Between the cheeks of a robot's forearm, 103 mm apart, this housing tilts ±115° and carries the tool's own drive. From the wrist centre, x toward the tool and y along the tilt axis, the tilt reducer's output (70 pilot, M5 threads on a 44 circle, eight of them, and a 4 mm dowel on the same circle, toward the tool) ends at y 29, inside a fixed 84 mm ring that reaches in to y 33; opposite, at y −51, comes a bearing carrier with a 54 spigot, 22 long, and six M4 on 66; the inner ring of its 80 × 100 bearing rests on this housing at y −51 too, while the outer ring stands still in the cheek. The tool reducer seats at x 82, with a 74 spigot 25.5 long, a 36 neck that reaches on to x 30 and twelve M4 on 91, and two greased mitre gears, 32 mm across, meet at the centre. Tilt torque peaks at 110 N m; 400 a year.

Three bores meet in one compact block, which suits a casting. A356 tempered to T6 keeps it light. The body parts across the tilt axis, so the mould itself forms the two side pockets and no loose core is needed; the tool reducer's bore is machined from solid.

It is 100 wide, which leaves 1.5 mm to each cheek; only a low ring round the carrier stands 1 mm higher, to meet it at y −51. An 86 mm pocket clears the reducer's fixed ring. Behind it an 8 mm wall takes eight M5 screws, put in from the carrier's side before the gears. At about 9 kN each they grip with 8 × 9 × 0.15 × 22 = 238 N m, twice the peak.

The 54 mm bore doubles as the gears' grease chamber. Two M8 × 1 ports at the back, 45° up and down, fill and drain it.

The model, in build123d:

```python
"""Wrist body."""

import math
from collections import namedtuple
from functools import cache
from build123d import *

DRAFT = 1.5
STOCK = 3  # on machined faces of castings
LEAD = 0.5  # lead-in chamfer of seats and spigots
PITCH = {3: 0.5, 4: 0.7, 5: 0.8, 6: 1, 8: 1.25, 10: 1.5, 12: 1.75}
CLEAR = {3: 3.4, 4: 4.5, 5: 5.5, 6: 6.6, 8: 9, 10: 11, 12: 13.5}
SUNK_HEAD = 2.24  # ISO 10642, in diameters
Plug = namedtuple("Plug", "d pitch length")
SMALL_PLUG = Plug(8, 1, 8)
RING_LEAD = (2, 30)
MARK_W = 4  # zero notches: a gauge plate of this thickness drops into both of a pair
Reducer = namedtuple("Reducer", "spigot spigot_l flange flange_t pcd screws screw body_h out out_h out_pcd out_screws out_screw ratio")
R5 = Reducer(84, 28, 102, 5, 93, 8, 4, 5, 70, -32, 44, 8, 5, 100)
R6 = Reducer(74, 25.5, 99, 8, 91, 12, 4, 14, 62, 19, 46, 8, 4, 80)
FORK_R = 62
CHANNEL_FLOOR = 61
CARRIER_D = 54
CARRIER_PCD = 66
CARRIER_LIP = 86
WRIST_HALF, WRIST_R, NOSE_R, NOSE_X, WRIST_WALL = 50, 64.5, 49.5, 82, 8
NOSE_TAB = (8, 14, 6)  # length, width and height; it carries the zero notch of J6
PX, NX, PY, NY, PZ, NZ = (Vector(v) for v in ((1, 0, 0), (-1, 0, 0), (0, 1, 0), (0, -1, 0), (0, 0, 1), (0, 0, -1)))
J5_OUT_Y = CHANNEL_FLOOR + R5.out_h
Holes = namedtuple("Holes", "spots way d depth kind pitch", defaults=("drill", None))  # mouths, the way out of them; kind: drill, flat, sunk, ream, tap, bore, slot, seat, or sealed (a seat with the long lead-in that an O-ring needs)
Mark = namedtuple("Mark", "start way along length depth")  # a zero notch: its inner end, the way out of it, the way it runs


def facing(at, way):
    """A plane through a point that looks a given way."""
    return Plane(Vector(at), (0, 1, 0) if abs(way.X) > 0.001 else (1, 0, 0), way)


def side(y):
    """The side view's plane at y: a sketch on it runs along x and z."""
    return Plane.XZ.offset(-y)


def ring(at, way, pcd, count, start=0, skip=()):
    turns = [math.radians(start + 360 * k / count) for k in range(count) if k not in skip]
    return [facing(at, way).from_local_coords((pcd / 2 * math.cos(t), pcd / 2 * math.sin(t))) for t in turns]


def oblong(x0, x1, y0, y1, r):
    """The corner circles of a rounded rectangle."""
    return [(x1 - r, y0 + r, r), (x1 - r, y1 - r, r), (x0 + r, y1 - r, r), (x0 + r, y0 + r, r)]


def arcs(circles):
    """A band pulled anticlockwise round circles (x, y, r; r < 0 in a hollow corner): where it meets, rounds and leaves each."""
    normals = [math.atan2(v - y, u - x) - math.acos(max(-1, min(1, (r - s) / math.hypot(u - x, v - y))))
               for (x, y, r), (u, v, s) in zip(circles, [*circles[1:], circles[0]])]
    spans = [(a, (b - a) % math.tau if r > 0 else -((a - b) % math.tau)) for (_, _, r), a, b in zip(circles, [normals[-1], *normals], normals)]
    return [[(x + r * math.cos(a + f * turn), y + r * math.sin(a + f * turn)) for f in (0, 0.5, 1)] for (x, y, r), (a, turn) in zip(circles, spans)]


def outline(circles, plane=Plane.XY):
    """The face inside that band: lines and tangent arcs."""
    bends, edges = arcs(circles), []
    for (a, m, b), (c, _, _) in zip(bends, [*bends[1:], bends[0]]):
        edges += [Edge.make_three_point_arc(a, m, b)] * (math.dist(a, b) > 1e-3)
        edges += [Edge.make_line(b, c)] if math.dist(b, c) > 1e-3 else []
    return plane * Face(Wire(edges))


def disc(r, plane=Plane.XY, x=0, y=0):
    return plane * Face(Wire.make_circle(r, Plane((x, y, 0))))


def polygon(points, plane=Plane.XY):
    return plane * Face(Wire.make_polygon(points))


def turned(profile, at=(0, 0, 0), way=PZ):
    """A solid of revolution from (radius, height, corner radius) points, standing on a point."""
    face = polygon([p[:2] for p in profile], Plane.XZ)
    for r, z, *corner in profile:
        if corner:
            face = face.fillet_2d(corner[0], [face.vertices().sort_by_distance((r, 0, z))[0]])
    return facing(at, way) * Solid.revolve(face, 360, Axis.Z)


def drafted(face, near, far, draft=DRAFT):
    """A side-view outline drawn from the parting plane to both sides."""
    back = Solid.extrude_taper(face, NY * far, draft).mirror(Plane(face.center(), z_dir=PY))
    return Solid.extrude_taper(face, NY * near, draft).fuse(back)


def tap_drill(holes):
    return round(holes.d - (holes.pitch or PITCH[holes.d]), 1)


def pilot_depth(holes):
    """How deep the tap drill goes."""
    return holes.depth + 2.5 * (holes.pitch or PITCH[holes.d])


def countersink(holes):
    """The mouth of a clearance hole that takes a countersunk head."""
    return SUNK_HEAD * next(d for d, clear in CLEAR.items() if clear == holes.d)


def hole_profile(holes):
    r, depth = holes.d / 2, holes.depth
    point = math.tan(math.radians(20))
    if holes.kind == "tap":
        core = tap_drill(holes) / 2
        return [(0, 0), (r, 0), (r, -depth), (core, -depth), (core, -pilot_depth(holes)), (0, -pilot_depth(holes) - core * point)]
    if holes.kind == "ream":
        return [(0, 0), (r, 0), (r, -depth), (r - 0.1, -depth), (r - 0.1, -depth - 1), (0, -depth - 1 - r * point)]
    if holes.kind == "sealed":
        length, angle = RING_LEAD
        return [(0, 0), (r + length * math.tan(math.radians(angle)), 0), (r, -length), (r, -depth), (0, -depth)]
    if holes.kind in ("seat", "sunk"):
        mouth = LEAD if holes.kind == "seat" else countersink(holes) / 2 - r
        return [(0, 0), (r + mouth, 0), (r, -mouth), (r, -depth), (0, -depth)]
    return [(0, 0), (r, 0), (r, -depth), (0, -depth - r * point * (holes.kind == "drill"))]


def sink(*patterns):
    """Cuts hole patterns into the part that is being built."""
    for holes in patterns:
        add([turned(hole_profile(holes), spot, holes.way) for spot in holes.spots], mode=Mode.SUBTRACT)


def bore(at, way, d, depth, kind="bore"):
    return Holes([Vector(at)], way, d, depth, kind)


def port(spots, way, plug, depth):
    return Holes(spots, way, plug.d, depth, "tap", plug.pitch)


def mark_floor(mark):
    """The outline of a zero notch, and the plane that it lies on."""
    return [(mark.length, 0, MARK_W / 2), (0, 0, MARK_W / 2)], Plane(mark.start - mark.way * mark.depth, mark.along, mark.way)


def notch(*marks):
    """Cuts zero notches into the part that is being built."""
    for mark in marks:
        extrude(outline(*mark_floor(mark)), mark.depth + 1, dir=mark.way, mode=Mode.SUBTRACT)


def trim(at, way):
    """Faces the part that is being built: all beyond a plane goes."""
    extrude(disc(1200, facing(at, way)), 60, dir=way, mode=Mode.SUBTRACT)


J5_CASE_ROOM = bore((0, WRIST_HALF, 0), PY, R5.spigot + 2, WRIST_HALF - J5_OUT_Y - 3, "seat")
J5_PILOT = bore((0, J5_OUT_Y + 3, 0), PY, R5.out, 3, "seat")
J5_BOLTS = Holes(ring((0, J5_OUT_Y, 0), PY, R5.out_pcd, R5.out_screws, 22.5), PY, CLEAR[R5.out_screw], WRIST_WALL + 1)
J5_PIN = Holes(ring((0, J5_OUT_Y, 0), PY, R5.out_pcd, 1), PY, 4, 5, "ream")
CARRIER_SEAT = bore((0, -WRIST_HALF - 1, 0), NY, CARRIER_D, WRIST_HALF + 1 + J5_OUT_Y - WRIST_WALL, "sealed")
CARRIER_TAPS = Holes(ring((0, -WRIST_HALF - 1, 0), NY, CARRIER_PCD, 6, 30), NY, 4, 11, "tap")
J6_SEAT = bore((NOSE_X, 0, 0), PX, R6.spigot, R6.spigot_l + 1, "sealed")
J6_INPUT_WAY = bore((NOSE_X - R6.spigot_l - 1, 0, 0), PX, 38, NOSE_X - R6.spigot_l - 13, "flat")
J6_CASE_TAPS = Holes(ring((NOSE_X, 0, 0), PX, R6.pcd, R6.screws, 15), PX, R6.screw, 11, "tap")
WRIST_PORTS = [port([way * WRIST_R], way, SMALL_PLUG, 10) for way in (NX.rotate(Axis.Y, 45), NX.rotate(Axis.Y, -45))]  # inlet and outlet of the mitre gears
WRIST_PASSAGES = [Holes(holes.spots, holes.way, 6.5, WRIST_R - CARRIER_D / 2 + 1) for holes in WRIST_PORTS]
WRIST_MARK, NOSE_MARK = Mark(Vector(0, WRIST_HALF, FORK_R), PY, PZ, 5, 6), Mark(Vector(NOSE_X, 0, NOSE_R + 3), PX, PZ, 4, 5)  # J5 and J6


@cache
def wrist_skin():
    half = WRIST_HALF + STOCK
    with BuildPart() as skin:
        add(turned([(0, 10), (FORK_R - 1, 10), (NOSE_R, 62, 60), (NOSE_R, NOSE_X + STOCK), (0, NOSE_X + STOCK + 3)], (0, 0, 0), PX))
        extrude(disc(120, side(-half - 1)), -2 * half - 1, mode=Mode.INTERSECT)
        add(drafted(disc(WRIST_R, Plane.XZ), half + 1, half, 2))
        add(drafted(outline(oblong(NOSE_X - NOSE_TAB[0], NOSE_X + STOCK, NOSE_R - 4, NOSE_R + NOSE_TAB[2], 2), Plane.XZ), NOSE_TAB[1] / 2, NOSE_TAB[1] / 2, 3))
        extrude(disc(R5.spigot / 2 - 3, side(half)), WRIST_HALF - J5_OUT_Y - 3, taper=3, mode=Mode.SUBTRACT)
        extrude(disc(CARRIER_D / 2 - 3, side(-half - 1)), -50, taper=3, mode=Mode.SUBTRACT)
    return skin.part


@cache
def make_wrist_body():
    with BuildPart() as wrist:
        add(wrist_skin())
        trim(PY * WRIST_HALF, PY)
        trim(PX * NOSE_X, PX)
        add(turned([(0, 1), (CARRIER_LIP / 2, 1), (CARRIER_LIP / 2, 0), (120, 0), (120, 10), (0, 10)], NY * WRIST_HALF, NY), mode=Mode.SUBTRACT)  # a ring stays for the bearing
        sink(J5_CASE_ROOM, J5_PILOT, CARRIER_SEAT, J5_BOLTS, J5_PIN, CARRIER_TAPS, J6_SEAT, J6_INPUT_WAY, J6_CASE_TAPS, *WRIST_PORTS, *WRIST_PASSAGES)
        notch(WRIST_MARK, NOSE_MARK)
    return wrist.part


result = make_wrist_body()
```
